A rod antenna, 160 mm long, 10 mm thick and 18 g in weight, has to hang upright below a drone's level arm, a thin aluminium tube 40 mm in diameter. Its holder sits on a 59 mm stretch of bare tube, must not weaken it, and leads the antenna's 1.4 mm cable in from a 5 mm hole in the tube's side, level with the axis. A rubber sleeve for 5 mm holes, 17 mm long, lines that hole and reaches 14 mm out from the tube's surface into the holder. The antenna screws in with an M6 stub 6 mm long, the rotors shake the arm at 37 to 57 Hz, and 1,000 holders are needed each year for outdoor use.

The antenna weighs little, so grip and a protected cable decide the shape. I clamp around the tube, which needs no screw holes in it.

The ring has a 40 mm bore and a 2.5 mm wall and is 18 mm wide. It is slit by 4 mm between two jaws on top, where one M4 screw, 27 mm from the axis, closes it.

On the side with the cable hole, a block carries the antenna 37 mm from the tube's axis. The rod hangs from a face 14 mm below the axis, in an M6 thread 8 mm deep. The hole runs on up to the height of the axis, where it meets a 5 mm cross hole that lines up with the one in the tube. So the cable turns inside the metal. The cross hole is drilled from outside, and the rubber sleeve goes in through its outer end. Left open, this 5 mm mouth would let rain reach the antenna's stub and the inside of the tube. So once the cable is in and the antenna is screwed home, I close the mouth with neutral-cure silicone sealant, which doesn't corrode metal. The sealant goes 4 mm deep and stops short of the antenna's hole, which begins 4.5 mm in, so the cable stays free.

The whole outline lies in one plane. It is milled from 6061-T6 plate, bored and slit, and the cross holes are drilled in a jig.

The part in CadQuery (millimetres):

```python
"""Antenna clamp. The tube's axis is z; x points down, and y toward the side with the cable hole."""

import cadquery as cq

LEAD = 0.5  # lead-in chamfer
ARM_D = 40
SLIT = 4
CLAMP_WALL = 2.5
CLAMP_JAWS = 14
WHIP_Y = 37
WHIP_CLAMP_W = 18
WHIP_BOLT = 27
WHIP_SEAT = -14
LINER_D = 5
WHIP_THREAD = 6
WHIP_PITCH = 1

# A ring whose jaws point to -x
jaws = (
    cq.Workplane("XY")
    .box(WHIP_BOLT + 5.5, CLAMP_JAWS, WHIP_CLAMP_W)
    .translate((-(WHIP_BOLT + 5.5) / 2, 0, 0))
    .edges("|Z and <X")
    .fillet(1)
)
clamp = (
    cq.Workplane("XY")
    .cylinder(WHIP_CLAMP_W, ARM_D / 2 + CLAMP_WALL)
    .union(jaws)
    .edges("|Z")
    .filter(lambda e: -WHIP_BOLT < e.Center().x < 0)
    .fillet(3.2)
)

# The antenna's seat
seat = (
    cq.Workplane("XY", origin=(0, 0, -WHIP_CLAMP_W / 2))
    .polyline([(-7, 20), (0, 21), (-WHIP_SEAT, 17), (-WHIP_SEAT, WHIP_Y + 7), (-7, WHIP_Y + 7)])
    .close()
    .extrude(WHIP_CLAMP_W)
)
seat = seat.edges("|Z and >Y").edges(">X").fillet(2)
seat = seat.edges("|Z and >Y").edges("<X").fillet(3)
clamp = (
    clamp.union(seat)
    .edges("|Z")
    .filter(lambda e: 15 < e.Center().y < 25)
    .fillet(3.2)
)

# Bore with its lead-ins, then the slit
clamp = (
    clamp.cut(cq.Workplane("XY").cylinder(WHIP_CLAMP_W, ARM_D / 2))
    .edges("%CIRCLE")
    .filter(lambda e: abs(e.radius() - ARM_D / 2) < 1e-4)
    .chamfer(LEAD)
    .cut(cq.Workplane("XY").box(2 * WHIP_BOLT, SLIT, 2 * WHIP_CLAMP_W).translate((-WHIP_BOLT, 0, 0)))
)

# For the antenna: a tapped hole
antenna = cq.Workplane("YZ", origin=(-WHIP_SEAT, WHIP_Y, 0))
clamp = clamp.cut(antenna.circle((WHIP_THREAD - WHIP_PITCH) / 2).extrude(-14))
clamp = clamp.cut(antenna.circle(WHIP_THREAD / 2).extrude(-8))

# For the cable; the hole's mouth is sealed with silicone after fitting
clamp = clamp.cut(
    cq.Workplane("XZ", origin=(0, WHIP_Y + 7, 0)).circle(LINER_D / 2).extrude(WHIP_Y - 11)
)

# A clearance hole in the near jaw and a thread in the far one; the screw takes 0.5 N m
clamp = clamp.cut(
    cq.Workplane("XZ", origin=(-WHIP_BOLT, -CLAMP_JAWS / 2, 0)).circle(4.5 / 2).extrude(-CLAMP_JAWS / 2)
)
clamp = clamp.cut(
    cq.Workplane("XZ", origin=(-WHIP_BOLT, CLAMP_JAWS / 2, 0)).circle(4 / 2).extrude(CLAMP_JAWS / 2 - 0.5)
)

result = clamp
```
